- Holds a loop of air hoses away from the turning suction frame of a glass gripper.
- Datum: the front of the horizontal 22 mm handle tube to which it is welded. It points toward the glass.
- The frame's rearmost parts sweep past 200 mm ahead of the datum. A finger must not be trapped between them and this part.
- A hose clip with an M6 stud, 6 mm long, stands on its upper side, 135 mm ahead.
- Load: the hoses' weight, and at worst a 100 N tug on the clip.
- Operators reach round it, so no sharp edges.
- One in each machine, 150 a year.

Length follows from the finger gap: 175 mm leaves 25 mm to the sweeping frame.

The first 100 mm is a 20 mm shank, slim enough to weld onto the handle tube. A tug of 100 N at the clip bends it with 13.5 Nm, or 17 MPa. Ahead of it the bar stays at 34 mm. There the clip's thread has 9 mm of full depth with solid steel below it, and the blunt end is kinder to a hand than a thin rod.

It is turned from S235 bar, which welds easily, and every edge gets a chamfer. The flat end touches the round handle only along a line, so the weld has to fill both sides. The M6 hole is drilled and tapped across the thick part in a jig.

The price of this simple shape is weight: 99,500 mm³ of solid steel is 0.78 kg, which the operator moves along with the tool.

CAD program (CadQuery, mm):

```python
"""Hose spur. Holds the hose loop clear of the turning frame. Here z runs from the handle's front toward the glass, and x points up."""

from math import radians, tan
import cadquery as cq

M6 = (6, 1, 5)  # d, pitch, drill

EDGE = 0.5
SPUR_OUT = [(20, 0, 100), (34, 100, 175)]  # ends 25 short of the turning frame, to spare a finger
SPUR_CLIP = (SPUR_OUT[1][0] / 2, 0, 135)

(stem_d, stem_z0, stem_z1), (head_d, head_z0, head_z1) = SPUR_OUT

stem = (
    cq.Workplane("XY", origin=(0, 0, stem_z0))
    .circle(stem_d / 2)
    .extrude(stem_z1 - stem_z0)
    .faces("<Z")
    .edges()
    .chamfer(EDGE)
)
head = (
    cq.Workplane("XY", origin=(0, 0, head_z0))
    .circle(head_d / 2)
    .extrude(head_z1 - head_z0)
    .faces("<Z or >Z")
    .edges()
    .chamfer(EDGE)
)

# Drilled and tapped hole, ending in the point of a 118 degree drill.
d, pitch, drill = M6
thread_depth = 9
depth = thread_depth + 3 * pitch
clip_hole = (
    cq.Workplane("XY", origin=SPUR_CLIP)
    .polyline([
        (0, 0),
        (0, d / 2),
        (-thread_depth, d / 2),
        (-thread_depth, drill / 2),
        (-depth, drill / 2),
        (-depth - drill / 2 / tan(radians(59)), 0),
    ])
    .close()
    .revolve(360, (0, 0, 0), (1, 0, 0))
)

result = stem.union(head).cut(clip_hole)
```
